Quantity: 400,000 a year, two per aircraft. The part closes the underside of a quadcopter's front arm, holds the rotor's lower bush and keeps a landing leg in place.

Datum: the rotor's axis at the arm's top, x outward, z up, mm.
- Arm: open below at z -10.5, 7.6 wide inside, with a round pod of 8.5 inner radius, whose lug runs out to x 12.5. Dowels of 1.4 at (-8.6, ±3.1). From x -67 to -52 its walls are thicker above z -9.3 and leave 5.8 between them. Screw bosses end at z -8.1 at x -31 and -60. Screws come down through the pod at (9.8, ±5.1), where its bosses end at z -7.3.
- Bush: 3 mm, flange seated at z -8.95. It must stand under its twin in the arm, or the gears bind.
- Motor: can of 7, axis at z -5.25, x -9.4 to -25.9, pressed upward by a 1 mm foam pad.
- Leg: neck 3.6 wide, with a head 5.2 wide above it at x 9.9 to 12.3. It carries landings of the 102 g aircraft.

Lining up the bush comes first. One dowel enters a 1.46 mm hole. The other enters a slot of the same width, 2 mm long and pointing at the hole, so the dowels' spacing may be 0.3 mm out either way without jamming or shifting the bush. The bush presses into a 2.97 mm seat with a chamfered mouth.

The cover is a 1.1 mm ABS plate with low bosses on one face, which a two-plate mould makes easily. It has 0.1 mm of play in the arm, so that the dowels and not the edges place the bush. The edges do keep the cover straight: the dowels are only 6.2 mm apart, and their play of 0.06 mm would let its far end swing by nearly 0.6 mm. Stopped at 0.1 mm there, the turn moves the bush by less than 0.02 mm.

The leg's neck slides into a 3.7 mm slot, open at the outer end. The plate then lies under the wider head and traps it, so the leg needs no screw.

Two curved ribs stand 0.15 mm clear of the motor and catch it only in a crash; the foam does the pressing. The screw heads sink into wells, and four slots let air in.

The part in CadQuery (millimetres):

```python
"""Front arm cover."""

import math
import cadquery as cq

WALL = 1.0
DRAFT = 0.6
SMALL_PILOT = 1.1
SMALL_CLEAR = 1.6
SMALL_WELL = 3.0
SMALL_BOSS = 3.0
LENGTH = 73
ARM_W = 9.6
ARM_H = 10.5
ARM_DRAFT = 1
POD_R, POD_BLEND = 9.5, 14
VENT_X, VENT_Y, VENT_L, VENT_W = (-13.5, -18.7, -23.9), 1.7, 2.7, 1.2
LUG = [(2, 9.1, 0), (13.5, 7.3, 3)]
LUG_TOP = -5
LUG_WELL, LUG_WELL_DEPTH = (9.8, 5.1), 1.4
COVER_SCREWS = (-31, -60)
COVER_T, COVER_PLAY, COVER_WELL_H = 1.1, 0.1, 1.3
DOWEL_AT = (-8.6, 3.1)
DOWEL_HOLE = 1.46
DOWEL_SLOT = 2
LEG_HEAD = (9.9, 12.3, 5.2)
LEG_NECK = 3.6
MOTOR_D = 7
MOTOR_L = 16.5
MOTOR_X = -9.4
MOTOR_Z = -5.25
MOTOR_PLAY = 0.4  # along the can, whose length varies by 0.2; the pinion is long enough for it
CRADLE_X = (-9.9, -21.3)
BUSH_SEAT = 2.97
BUSH_Z = (-8.95, -1.4)

lid, inset = -ARM_H + COVER_T, WALL + COVER_PLAY
lug_seat = LUG_TOP - LUG_WELL_DEPTH  # the height on which the heads of the pod's screws bear

floor = cq.Workplane("XY", origin=(0, 0, -ARM_H))
inside = cq.Workplane("XY", origin=(0, 0, lid))
below = cq.Workplane(cq.Plane(origin=(0, 0, -ARM_H), xDir=(1, 0, 0), normal=(0, 0, -1)))

# the arm, blended into the round pod
half_w, pod_r, blend = ARM_W / 2 - inset, POD_R - inset, POD_BLEND + inset
blend_y = half_w + blend
blend_x = -math.sqrt((pod_r + blend) ** 2 - blend_y**2)
touch = pod_r / (pod_r + blend)
arm = (
    floor.moveTo(-LENGTH, -half_w)
    .lineTo(blend_x, -half_w)
    .tangentArcPoint((blend_x * touch, -blend_y * touch), relative=False)
    .tangentArcPoint((blend_x * touch, blend_y * touch), relative=False)
    .tangentArcPoint((blend_x, half_w), relative=False)
    .lineTo(-LENGTH, half_w)
    .close()
    .extrude(COVER_T, taper=ARM_DRAFT)
)

# the lug, moved in by inset
(x0, y0, _), (x1, y1, lug_r) = LUG
slope = (y1 - y0) / (x1 - x0)
drop = inset * math.hypot(1, slope)
lug_x0, lug_x1 = x0 + inset, x1 - inset
lug_y0, lug_y1 = y0 + slope * inset - drop, y1 - slope * inset - drop
lug_plan = (
    cq.Sketch()
    .polygon([(lug_x0, -lug_y0), (lug_x1, -lug_y1), (lug_x1, lug_y1), (lug_x0, lug_y0), (lug_x0, -lug_y0)])
    .vertices(">X")
    .fillet(lug_r - inset)
)
lug = floor.placeSketch(lug_plan).extrude(COVER_T, taper=ARM_DRAFT)

cover = arm.union(lug).cut(
    cq.Workplane("XY").box(20, 20, 12, centered=(False, True, False)).translate((-LENGTH + 5 - 20, 0, -12))
)

# the motor's cradles and the seat of the bush
cradles = (
    inside.pushPoints([(CRADLE_X[0] - 0.3, 0), (CRADLE_X[1], 0)])
    .rect(1.2, 6.6)
    .extrude(-7.9 - lid, taper=DRAFT)
)
motor_room = (
    cq.Workplane("YZ", origin=(MOTOR_X, 0, MOTOR_Z))
    .circle(MOTOR_D / 2 + 0.15)
    .extrude(-(MOTOR_L + MOTOR_PLAY))
)
bush_boss = inside.circle((BUSH_SEAT + 1.8) / 2).extrude(BUSH_Z[0] - lid, taper=DRAFT)
cover = (
    cover.union(cradles)
    .cut(motor_room)
    .union(bush_boss)
    .copyWorkplane(cq.Workplane("XY", origin=(0, 0, BUSH_Z[0])))
    .pushPoints([(0, 0)])
    .cskHole(BUSH_SEAT, BUSH_SEAT + 2 * 0.15, 90)
)

# the cover's screws, with wells for their heads
screws = [(x, 0) for x in COVER_SCREWS]
cover = (
    cover.union(inside.pushPoints(screws).circle((SMALL_WELL + 1.8) / 2).extrude(COVER_WELL_H, taper=DRAFT))
    .copyWorkplane(below)
    .pushPoints(screws)
    .cboreHole(SMALL_CLEAR, SMALL_WELL, COVER_WELL_H)
)

# the bosses for the pod's screws
lug_screws = [(LUG_WELL[0], s * LUG_WELL[1]) for s in (1, -1)]
cover = (
    cover.union(inside.pushPoints(lug_screws).circle(SMALL_BOSS / 2).extrude(lug_seat - 0.9 - lid, taper=DRAFT))
    .copyWorkplane(below)
    .pushPoints(lug_screws)
    .hole(SMALL_PILOT)
)

# the notch for the leg's neck
notch_x = LEG_HEAD[0] - 0.05
notch = floor.center((notch_x + 20) / 2, 0).rect(20 - notch_x, LEG_NECK + 0.1).extrude(COVER_T)

vents = (
    floor.pushPoints([(x, s * VENT_Y) for x in (VENT_X[0] + 0.8, VENT_X[2]) for s in (1, -1)])
    .rect(VENT_L, VENT_W)
    .extrude(COVER_T)
    .edges("|Z")
    .fillet(0.4)
)

# one dowel finds a hole; the other a slot that points at it, and takes up the scatter of their distance
dowel_hole = floor.pushPoints([DOWEL_AT]).circle(DOWEL_HOLE / 2).extrude(COVER_T)
dowel_slot = floor.pushPoints([(DOWEL_AT[0], -DOWEL_AT[1])]).slot2D(DOWEL_SLOT, DOWEL_HOLE, 90).extrude(COVER_T)

result = cover.cut(notch).cut(vents).cut(dowel_hole).cut(dowel_slot)
```
